This ring ends a drone's main fuselage, inside a 1 mm skin that at the joint is an oval 120 mm wide and 128 mm high, 70 mm of it above the fuselage axis and 58 mm below, and that widens to about 123 x 133 mm at 49 mm in. It takes the removable tail, whose oval spigot of 112 x 120 mm enters 25 mm. Measured from the joint's face and the fuselage axis, two 6 mm dowels at 47 mm to each side and 14 mm down reach 12 mm beyond the spigot's nose; a connector (body 40 x 13, flange 57 x 16, screws 49 mm apart) mates on the axis 25 mm in, with a key 7 mm long; and three latch keepers, one on each flank 10 mm up and one under the belly, are bolted by M3 screws at 33 and 43 mm. A 5 g landing pushes the tail up with about 300 N, 320 mm behind the face; 100 a year.

The landing bends the joint by 300 N × 0.32 m = 96 N m. Over the 125 mm or so from the ring's top to the belly latch that is about 770 N of pull, so the keepers are bolted through and not tapped into plastic. Each has a pad 14 mm wide and about 8 mm deep, with hexagonal pockets for lock nuts.

One piece has to hold the oval bore, dowels, connector and pads in register, and sintered PA12 gives all of them at once. The ring is 49 mm long and bonded inside the skin. Its bore is 25.2 mm deep with 0.25 mm of play round the spigot, a wider mouth, and 2.65 mm of wall.

A 2 mm floor carries the connector's seat and has two 64 x 26 mm openings. The dowels' bores are 6.2 mm with flared mouths. They engage about 5 mm before the connector's key, so the key never has to line up the tail.

CAD program (CadQuery, mm):

```python
"""Joint socket. The main fuselage's end. The spigot takes the shear and two dowels the roll; three latches, bolted through, draw the rings' faces together against bending. The joint's face lies at y = -1015, and y runs forward into the fuselage; z points up from the fuselage axis."""

import math
import cadquery as cq

BOND = 0.1
SHELL = 1
WALL = 1.4
SEAM = 0.4  # gap at a hatch or field joint
DRAFT, BELLY_DRAFT = math.tan(math.radians(2)), math.tan(math.radians(3))  # the full belly has steep flanks
PILOT = 2.3
NOSE, TAIL_END = 712, -1474
FUSELAGE = [  # y, half width, height, depth, fullness above, fullness below
    (NOSE, 0, 0, 0, 2, 2.2), (690, 39, 19, 30, 2, 2.3), (640, 69, 36, 58, 2.1, 2.5), (560, 96, 54, 87, 2.2, 2.8),
    (460, 113, 68, 108, 2.2, 3.1), (300, 124, 80, 123, 2.3, 3.7), (150, 125, 90, 128, 2.6, 4.2), (-85, 116, 107, 125, 3.4, 4.4),
    (-250, 107, 107, 114, 3.4, 3.6), (-420, 92, 102, 97, 3, 2.9), (-600, 78, 93, 80, 2.7, 2.6), (-800, 67, 82, 67, 2.5, 2.5),
    (-1015, 60, 70, 58, 2.4, 2.4), (-1250, 54, 57, 50, 2.3, 2.3), (-1380, 48, 48, 46, 2.1, 2.1), (TAIL_END, 41.5, 41.5, 41.5, 2, 2)]
TAIL_JOINT = -1015
RING_FRONT = -966
SPIGOT = 25
SPIGOT_INSET = 4
SIDE_LATCH_Z = 10
SIDE_KEEPER_SCREWS = (33, 43)
LATCH_PAD = (14, 9)
LATCH_GRIP = 6
DOWEL, DOWEL_AT = (6, 24), (47, -14)  # diameter and length; x and z
PLUG = (40, 13)
PLUG_FLANGE = (57, 16)
PLUG_PITCH = 49
PLUG_SUNK = 2.8


def smooth(rows, x):
    """The row at x, on curves through the given rows that never overshoot them."""
    k = max(0, min(len(rows) - 2, sum(r[0] <= x for r in rows) - 1))
    step = lambda i: rows[i + 1][0] - rows[i][0]
    t, out = (x - rows[k][0]) / step(k), []
    for c in range(1, len(rows[0])):
        rate = lambda i: (rows[i + 1][c] - rows[i][c]) / step(i)

        def slope(i):
            if i in (0, len(rows) - 1):
                return rate(min(i, len(rows) - 2))
            a, b = 2 * step(i) + step(i - 1), step(i) + 2 * step(i - 1)
            return (a + b) / (a / rate(i - 1) + b / rate(i)) if rate(i - 1) * rate(i) > 0 else 0

        out.append((1 - t) ** 2 * ((1 + 2 * t) * rows[k][c] + t * step(k) * slope(k)) + t * t * ((3 - 2 * t) * rows[k + 1][c] + (t - 1) * step(k) * slope(k + 1)))
    return out


def steps(a, b, count):
    return [a + (b - a) * k / count for k in range(count + 1)]


def border(inside, a, b):
    """Where inside() stops being true on the way from a to b."""
    for _ in range(30):
        a, b = ((a + b) / 2, b) if inside((a + b) / 2) else (a, (a + b) / 2)
    return b


def across(place):
    """The same place on the left side, for a piece that is symmetric along its own y."""
    m = lambda v: cq.Vector(-v.x, v.y, v.z)
    return cq.Plane(m(place.origin), m(place.xDir), m(place.zDir))


def both(place):
    return [place, across(place)]


def inward(at, y, inset):
    """The half width, height and depth that at(y) gives, inset square to their curves."""
    slopes = [math.atan2(a - b, 0.2) for a, b in zip(at(y - 0.2)[:3], at(y))]
    return [at(y + inset * math.sin(s))[i] - inset * math.cos(s) for i, s in enumerate(slopes)]


def hull_row(y, inset=0):
    """Half width, height, depth and the two fullnesses of the fuselage at y, inset below its surface."""
    rows = [(math.sqrt(NOSE - r[0]), *r[1:]) for r in FUSELAGE]
    at = lambda v: smooth(rows, math.sqrt(max(NOSE - v, 0)))
    return [*inward(at, y, inset), *at(y)[3:]]


def hull_x(y, z, inset=0):
    """Half width of the fuselage at the height z."""
    w, up, down, n_up, n_down = hull_row(y, inset)
    h, n, draft = (up, n_up, DRAFT) if z > 0 else (down, n_down, BELLY_DRAFT)
    return (w - draft * abs(z)) * max(1 - (abs(z) / h) ** n, 0) ** (1 / n)


def hull_z(x, y, side=1, inset=0):
    """Height of the back (side 1) or belly (side -1)."""
    return side * border(lambda z: hull_x(y, side * z, inset) > abs(x), 0, 200)


def arch_points(w, h, n, count=20, draft=DRAFT):
    """Half an oval from +x over its crown to -x; n = 2 is an ellipse, more is fuller."""
    turns = [(math.cos(a), math.sin(a)) for a in steps(0, math.pi, count)]
    reach = [(abs(c) ** n + abs(s) ** n) ** (-1 / n) for c, s in turns]
    return [((w - draft * abs(h) * r * s) * r * c, h * r * s) for r, (c, s) in zip(reach, turns)]


def arch(y, side, inset=0):
    w, up, down, n_up, n_down = hull_row(y, inset)
    points = arch_points(w, up, n_up) if side > 0 else arch_points(w, -down, n_down, draft=BELLY_DRAFT)
    return cq.Edge.makeSpline([cq.Vector(x, y, z) for x, z in points], parameters=list(range(len(points))))


def hull_stations(front, rear):
    a, b = (math.sqrt(NOSE - y) for y in (front, rear))
    us = steps(a, b, max(round((b - a) / 0.6), 5))
    ends = lambda p, q: [p + (q - p) * f for f in (0.2, 0.55)]  # closer at both ends
    return [NOSE - u * u for u in sorted([*us, *ends(*us[:2]), *ends(us[-1], us[-2])])]


def hull_wire(y, inset):
    return cq.Wire.assembleEdges([arch(y, 1, inset), arch(y, -1, inset)])


def hull(front, rear, inset):
    return cq.Solid.makeLoft([hull_wire(y, inset) for y in hull_stations(front, rear)])


def on_hull(y, z, x=None):
    """A place on the right flank at the height z, or on back or belly (z = 1 or -1) at x: its z points out and its x forward."""
    if x is None:
        at = lambda dy, dz: cq.Vector(hull_x(y + dy, z + dz), y + dy, z + dz)
    else:
        at = lambda dy, dx: cq.Vector(x - z * dx, y + dy, hull_z(x - z * dx, y + dy, z))
    ahead = (at(2, 0) - at(-2, 0)).normalized()
    return cq.Plane(at(0, 0), ahead, ahead.cross(at(0, 2) - at(0, -2)))


TAIL_LATCHES = [cq.Plane(p.toWorldCoords((0, 0, 2 * BOND)), p.xDir, p.zDir)
                for p in (*both(on_hull(TAIL_JOINT, SIDE_LATCH_Z)), on_hull(TAIL_JOINT, -1, 0))]  # on both flanks and under the belly
INSIDE = SHELL + BOND


def spigot(inset, y0, y1):
    outline = hull_wire(TAIL_JOINT, SPIGOT_INSET + inset).translate(cq.Vector(0, y0 - TAIL_JOINT, 0))
    return cq.Solid.extrudeLinear(outline, [], cq.Vector(0, y1 - y0, 0))


face, floor, (d, long) = TAIL_JOINT, TAIL_JOINT + SPIGOT + SEAM / 2, DOWEL

# the ring, hollow in front of its floor
piece = (
    cq.Workplane("XZ", origin=(0, face - 1, 0))
    .rect(140, 160)
    .extrude(-(RING_FRONT - face + 2))
    .cut(cq.Workplane(obj=hull(RING_FRONT + 2, floor + 2, INSIDE + WALL)))
)

# pads for the latches and bosses for the dowels, trimmed to the fuselage's inside
start, end = SPIGOT + 1, RING_FRONT - face + 1
for p in TAIL_LATCHES:
    piece = piece.union(cq.Workplane(p).moveTo((start + end) / 2, 0).rect(end - start, LATCH_PAD[0]).extrude(-LATCH_PAD[1]))
boss_x = (DOWEL_AT[0] - d + 70) / 2
piece = piece.union(
    cq.Workplane("XZ", origin=(0, floor, 0))
    .pushPoints([(s * boss_x, DOWEL_AT[1]) for s in (1, -1)])
    .rect(70 - DOWEL_AT[0] + d, 2 * d)
    .extrude(-(long / 2 + 1))
)
piece = piece.intersect(cq.Workplane(obj=hull(RING_FRONT, face, INSIDE)))

# the spigot's recess, wider at its mouth
piece = piece.cut(cq.Workplane(obj=spigot(-0.25, face - 1, floor)))
piece = piece.cut(cq.Workplane(obj=spigot(-0.9, face - 1, face + 1)))

# the boss for a socket behind the joint's face, and the socket's seat
plug = cq.Workplane("XZ", origin=(0, TAIL_JOINT + SPIGOT, 0))
piece = (
    piece.union(cq.Workplane("XZ", origin=(0, floor, 0)).rect(66, 24).extrude(-(14 - SEAM / 2)))
    .cut(plug.workplane(offset=1).rect(PLUG_FLANGE[0] + 0.6, PLUG_FLANGE[1] + 0.6).extrude(-(PLUG_SUNK + 3)))
    .cut(plug.rect(PLUG[0] + 0.8, PLUG[1] + 0.8).extrude(-22))
    .cut(plug.pushPoints([(PLUG_PITCH / 2, 0), (-PLUG_PITCH / 2, 0)]).circle(PILOT / 2).extrude(-15))
)

# latch bolts: through a pad, into a pocket that holds the bolt's nut
screws = [(x, 0) for x in SIDE_KEEPER_SCREWS]
for p in TAIL_LATCHES:
    holes = cq.Workplane(p).pushPoints(screws).circle(3.2 / 2).extrude(-LATCH_PAD[1])
    pockets = (
        cq.Workplane(p)
        .workplane(offset=-LATCH_GRIP)
        .pushPoints(screws)
        .polygon(6, 2 * 5.7 / math.sqrt(3))
        .extrude(-(LATCH_PAD[1] + 1 - LATCH_GRIP))
    )
    piece = piece.cut(holes).cut(pockets)

# dowel bores
for s in (1, -1):
    bore = (
        cq.Workplane("XY", origin=(s * DOWEL_AT[0], TAIL_JOINT + SPIGOT, DOWEL_AT[1]))
        .polyline([(0, 0), (d / 2 + 0.8, 0), (d / 2 + BOND, 0.7), (d / 2 + BOND, long / 2 + 3), (0, long / 2 + 3)])
        .close()
        .revolve(360, (0, 0, 0), (0, 1, 0))
    )
    piece = piece.cut(bore)

# openings in the floor
piece = piece.cut(
    cq.Workplane("XZ", origin=(0, floor, 0))
    .pushPoints([(0, 34), (0, -30)])
    .slot2D(64, 26)
    .extrude(3, both=True)
)

result = piece
```
